At the top of a robot's lift a cord pulley of bare aluminium, 10 mm wide with a 6.0 mm bore, must turn freely beside a 2 mm bracket without rubbing on it, and this is what it turns on. A 3.5 mm screw comes through the bracket, and its nut, with an 8 mm washer, closes the far end; the cord's plane should lie about 7 mm from the bracket's face. The usual load is some 22 N at 75 rpm, but a stalled winch puts about 680 N on the pulley for a moment. There is no regular oiling, and one is needed a year.

The screw has to be tight while the pulley stays loose, so the sleeve is slightly longer than the pulley. Its 10.3 mm body carries the 10 mm pulley, and the nut clamps sleeve and bracket solid while the pulley keeps 0.3 mm of end play.

A flange 9 mm in diameter and 2 mm thick holds the pulley off the bracket and puts the cord's plane at 7.1 mm. The body is 5.95 mm in diameter for the 6.0 mm bore, and a 3.7 mm hole clears the screw.

I choose phosphor bronze because it runs against metal with little oil. The pulley's aluminium bore is the softer of the two and wears first, but the usual load presses on it with only 22 / (5.95 x 10) = 0.37 MPa at 0.023 m/s, so a smear of grease at assembly will do. At stall the pressure is 680 / (5.95 x 10) = 11 MPa. At the flange's root the bending is 680 x 5.1 / 17.6 = 197 MPa, which drawn bar can take. It is turned and drilled in one chucking, so hole and running surface share one axis.

CAD program (FreeCAD, mm):

```python
"""Pulley sleeve."""

import FreeCAD as App
import Part
from FreeCAD import Vector

SMALL_HOLE = 3.7  # clears a 6-32 screw
LEAD_IN, BORE_LEAD_IN = 0.4, 0.3
SLEEVE_D, SLEEVE_FLANGE_D, SLEEVE_FLANGE, SLEEVE_L = 5.95, 9, 2, 12.3


def through_bore(d, low, high):
    """Along Z, with a lead-in at each mouth."""
    r, mouth = d / 2, d / 2 + BORE_LEAD_IN
    hole = Part.makeCylinder(r, high - low - 2 * BORE_LEAD_IN, Vector(0, 0, low + BORE_LEAD_IN))
    low_mouth = Part.makeCone(mouth, r, BORE_LEAD_IN, Vector(0, 0, low))
    high_mouth = Part.makeCone(r, mouth, BORE_LEAD_IN, Vector(0, 0, high - BORE_LEAD_IN))
    return hole.multiFuse([low_mouth, high_mouth]).removeSplitter()


def flanged_sleeve(flange_d, flange, d, length, bore):
    """The flange stands on z = 0, the body points to -Z."""
    body = Part.makeCylinder(d / 2, length, Vector(0, 0, -length))
    end_edges = [e for e in body.Edges if abs(e.CenterOfMass.z + length) < 1e-6]
    body = body.makeChamfer(LEAD_IN, end_edges)
    sleeve = Part.makeCylinder(flange_d / 2, flange).fuse(body).removeSplitter()
    return sleeve.cut(through_bore(bore, -length, flange))


def make_pulley_sleeve():
    return flanged_sleeve(SLEEVE_FLANGE_D, SLEEVE_FLANGE, SLEEVE_D, SLEEVE_L - SLEEVE_FLANGE, SMALL_HOLE)


result = make_pulley_sleeve()
Part.show(result)
```
